A toy's thigh is a shell that is open on the side toward the body. Close it, and clamp the knee block's tab while you're at it.

Datum: leg axis, z = 0 at the thigh's open face, z going into the thigh, Y up. The opening has a 16.8 mm radius at the top and narrows to about 26 mm wide at its lower edge, Y −20.7. The tab lies from z 3.5 to 5.1, with 2.8 mm holes at (±6.4, −13.4) and the thigh's screw bosses right behind it. Screws are 2.6 x 10, with heads 4.9 across and 2.2 high.

The body's wall passes at z −0.6 as the leg swings, so nothing may rub. A hub 9.4 mm square crosses the middle, with a thin wire and its small plug beside it, up to 9 mm from the axis. A push on the ankle loads the tab with 116 N along the leg. Fore and hind thighs share the part: 400,000 a year.

The cover is a 1.5 mm ABS plate that lies inside the thigh's opening with 0.3 mm of gap, so it can't stand out and rub on the body.

Two round posts reach from it to z 3.5 and press on the knee block's tab. Each screw then clamps cover, tab and thigh in one stack, and takes half of the 116 N. The heads sit in pockets with their seats at z 2.3. That leaves 1.2 mm of plastic under each and keeps the heads just inside the thigh's face.

A 19 mm hole clears the hub and the wire's plug. A low bar along the bottom edge closes the gap up to the tab. The shape is symmetric, so one injection tool makes the cover for all four legs, and every feature draws straight along z.

The model, in CadQuery:

```python
"""Thigh cover."""

import math
import cadquery as cq

DRAFT = 1
THIN = 1.6  # wall of the thigh
CLEAR_D = 2.8
WELL_D = 5.6
THIGH_R = 18.4
THIGH_H = 22
THIGH_RISE = 0.1
THIGH_FULL = 2.8
THIGH_HEM, THIGH_HEM_W, KNEE_W = 20.7, 14.6, 11.2  # lower edge of the thigh, half widths there and at the knee
HIND = 27.5
HUB_WIRE = 7.05
HUB_WINDOW = (5.4, 3.9)
THIGH_SCREWS, COVER_SEAT = [(-6.4, -13.4), (6.4, -13.4)], 2.3
BLOCK_Z = 3.5
BLOCK_W = 11


def toward(length, angle, start=(0, 0)):
    return start[0] + length * math.cos(math.radians(angle)), start[1] + length * math.sin(math.radians(angle))


def tan(angle):
    return math.tan(math.radians(angle))


def pegs(tip, root, r):
    """Round bosses or core pins at the screws: radius r at the tip, wider toward the root below it."""
    long = tip - root
    return (
        cq.Workplane("XY", origin=(0, 0, root))
        .pushPoints(THIGH_SCREWS)
        .circle(r + long * tan(DRAFT))
        .extrude(long, taper=DRAFT)
    )


def pad(x0, x1, y0, y1, r, tip, root):
    """A drafted prism along Z: the rounded outline at its tip, wider toward its root."""
    grow = (tip - root) * tan(DRAFT)
    outline = cq.Sketch().rect(x1 - x0 + 2 * grow, y1 - y0 + 2 * grow).vertices().fillet(r + grow)
    return (
        cq.Workplane("XY", origin=((x0 + x1) / 2, (y0 + y1) / 2, root))
        .placeSketch(outline)
        .extrude(tip - root, taper=DRAFT)
    )


def arch(half, high, full, count=12):
    """Evenly spaced points over half a superellipse, leaning in by the draft."""
    lean, turns = tan(1.5 * DRAFT) * abs(high), [k * math.pi / 300 for k in range(301)]
    rise = [abs(math.sin(t)) ** (2 / full) if 0 < k < 300 else 0 for k, t in enumerate(turns)]
    fine = [
        cq.Vector((half - lean * r) * math.copysign(abs(math.cos(t)) ** (2 / full), math.cos(t)), high * r, 0)
        for t, r in zip(turns, rise)
    ]
    run = [0]
    for a, b in zip(fine, fine[1:]):
        run.append(run[-1] + (b - a).Length)
    points = [fine[0]]
    for k in range(1, count):
        s = run[-1] * k / count
        i = sum(d <= s for d in run) - 1
        points.append(fine[i] + (fine[i + 1] - fine[i]) * ((s - run[i]) / (run[i + 1] - run[i])))
    return [*points, fine[-1]]


def thigh_skin(length, wall=0):
    """A thigh from its inner face outward, with the tongue that runs down over the knee."""
    knots = [0, 1, 2, 3, 5.2, 6.6, 7.35, 8.1, 8.85, 9.6, 11, 13.2, 14.2, 15.2, 16.2]
    sections = []
    for p in arch(THIGH_R, THIGH_H, THIGH_FULL, 18)[:9]:
        size, rise = p.x / THIGH_R, p.y / THIGH_H
        r, knee = (THIGH_R - wall) * size, (KNEE_W - wall) * size
        half = [
            *(toward(r, angle) for angle in (60, 30, 0)),
            ((THIGH_HEM_W - wall) * size, -THIGH_HEM),
            toward(knee, -20, (0, -length)),
            toward(knee, -55, (0, -length)),
        ]
        ring = [(0, r), *half, (0, -length - knee), *[(-x, y) for x, y in reversed(half)]]
        line = [
            cq.Vector(x, y, rise * (THIGH_H - wall - THIGH_RISE * y) - (1 - rise) * max(wall, 0) / 2)
            for x, y in ring
        ]
        sections.append(cq.Wire.assembleEdges([cq.Edge.makeSpline(line, periodic=True, parameters=knots)]))
    return cq.Workplane(obj=cq.Solid.makeLoft(sections))


slab = cq.Workplane("XY", origin=(-30, -THIGH_HEM, 0.1)).box(60, 30 + THIGH_HEM, THIN - 0.1, centered=False)
hub = cq.Workplane("XY", origin=(0, 0, -1)).circle((2 * HUB_WIRE + HUB_WINDOW[1] + 1) / 2).extrude(4)
holes = cq.Workplane("XY").pushPoints(THIGH_SCREWS).circle(CLEAR_D / 2).extrude(BLOCK_Z + 1)

cover = (
    thigh_skin(HIND, THIN + 0.3)
    .intersect(slab)
    .union(pad(-BLOCK_W, BLOCK_W, -THIGH_HEM + 0.1, -THIGH_HEM + 1.4, 0.4, BLOCK_Z - 0.05, 1))
    .union(pegs(BLOCK_Z, 1, WELL_D / 2 + 1.1))
    .cut(hub)
    .cut(pegs(COVER_SEAT, -1, WELL_D / 2 - 0.1))
    .cut(holes)
)

result = cover
```
